- This piece closes the front of a pump impeller and leads water into its eye.
- Measure forward from the front face of the impeller's disc, which is 69 mm across.
- Six backward-curved vanes stand on that disc, 2 mm thick at their foot and thinning by 1° a side. Seen from the front, the middle line of each is an arc that runs counterclockwise from 14 mm radius at 0° through 25 mm at 59° to 34.1 mm at 92°. Their edges reach 10.6 mm at 16 mm radius and 6.1 mm at the tip.
- The water passage should be 10 mm high at 16 mm radius and 5.5 mm at the tip. The eye is 32 mm across.
- A fixed ring with a 0.5 mm wall surrounds the inlet end from 14.75 to 24 mm. It is 37.08 mm inside when free, and 37.0 mm once pressed into its 38 mm bore. At 24 mm it has a floor, with an inner corner radius of 1 mm.
- Wanted gap to the ring: 0.25 to 0.35 mm a side. The wheel can shift 0.3 mm forward.
- It spins at 3,300 rpm in water of 2 to 110 °C.
- 100,000 pieces are needed each year.

The vanes are 0.6 mm higher than the passage, so I give the wet face six matching grooves. They centre the shroud on the vanes and hold the weld. The material is PPS with 40% glass, for hot water.

The nose reaches 22.9 mm forward, which leaves 1.1 mm to the ring's floor. Its outside grows from 36.36 mm at the front to 36.40 mm at its root, as mould draft. Inside the pressed ring the gap is therefore 0.32 to 0.31 mm, with room for the moulding's spread and for growth in hot water, and the nose needs no machining. It shrinks off the mould's outer wall as it cools, so this small draft is enough. A nose that grew from 36.40 mm to 36.62 mm would leave the mould more easily, but its gap would run from 0.30 mm to 0.22 mm, which is 0.03 mm under the least asked for.

The eye narrows slightly, to 31.6 mm at the front, so that the core can leave. Behind the nose the wall spreads as a shallow cone, 2 mm thick at the rim. One core forms the whole wet side with its grooves, so eye and grooves stay true to each other.

The part in build123d (millimetres):

```python
"""Shroud; z = 0 is the front face of the impeller's disc, and forward is -z."""

import functools
from build123d import *

PRESS = 0.04  # a side, by which the free fixed ring is larger than its bore
NECK_D, NECK_Y, EYE_D = 38, -10, 32
IMPELLER_D = 69
IMPELLER_Y = 14.5
IMPELLER_T = 2
VANES, VANE_ENTRY, VANE_EXIT, VANE_TONGUE, SHROUD_FRONT = 6, 10, 5.5, 0.6, NECK_Y + 1.6 - IMPELLER_Y
NECK_T = 0.5
NECK_GAP = 0.3
NECK_R = NECK_D / 2 + PRESS - NECK_T / 2
CUT = Mode.SUBTRACT


def outline(*corners):
    """A face through corners (u, v), or (u, v, radius) where they are rounded."""
    with BuildSketch() as flat:
        with BuildLine():
            FilletPolyline([c[:2] for c in corners], radius=[sum(c[2:]) for c in corners], close=True)
        make_face()
    return flat.sketch


def turned(*corners, axis=Axis.Z, arc=360):
    """An outline of (radius, height) revolved about the axis."""
    with BuildPart() as body:
        with BuildSketch(Plane.XZ if axis == Axis.Z else Plane.XY if axis == Axis.Y else Plane.YX):
            add(outline(*corners))
        revolve(axis=axis, revolution_arc=arc)
    return body.part


def passage(depth=0):
    """The room between the impeller's disc and its shroud, reaching so deep into the shroud."""
    tip, eye = IMPELLER_D / 2, EYE_D / 2
    return turned((0, 0), (tip, 0), (tip - 0.1, -VANE_EXIT - depth), (eye, -VANE_ENTRY - depth, 4), (eye - 0.2, SHROUD_FRONT), (0, SHROUD_FRONT))


@functools.cache
def vanes():
    """Curved backward, 23 degrees at the tip; their tongues centre the shroud and are welded in its grooves."""
    with BuildPart() as blades:
        with BuildSketch(mode=Mode.PRIVATE) as vane:
            with BuildLine(mode=Mode.PRIVATE):
                camber = ThreePointArc([Vector(r, 0).rotate(Axis.Z, a) for r, a in ((EYE_D / 2 - 2, 0), (25, -59), (IMPELLER_D / 2 - 0.4, -92))])
            SlotArc(camber, IMPELLER_T)
        with BuildSketch(), PolarLocations(0, VANES):
            add(vane.sketch)
        extrude(amount=-VANE_ENTRY - VANE_TONGUE, taper=1)
        add(passage(VANE_TONGUE), mode=Mode.INTERSECT)
    return blades.part


tip, eye, nose = IMPELLER_D / 2 - 0.1, EYE_D / 2, NECK_R - NECK_T / 2 - NECK_GAP
with BuildPart() as shroud:
    add(turned((tip - 0.1, -VANE_EXIT), (eye, -VANE_ENTRY, 4), (eye - 0.2, SHROUD_FRONT), (nose - 0.06, SHROUD_FRONT),
               (nose - 0.04, -VANE_ENTRY - 1.6, 2), (tip - 0.1, -VANE_EXIT - IMPELLER_T)))  # the pressed ring stands 0.32 to 0.31 off the nose
    add(vanes(), mode=CUT)

result = shroud.part
```
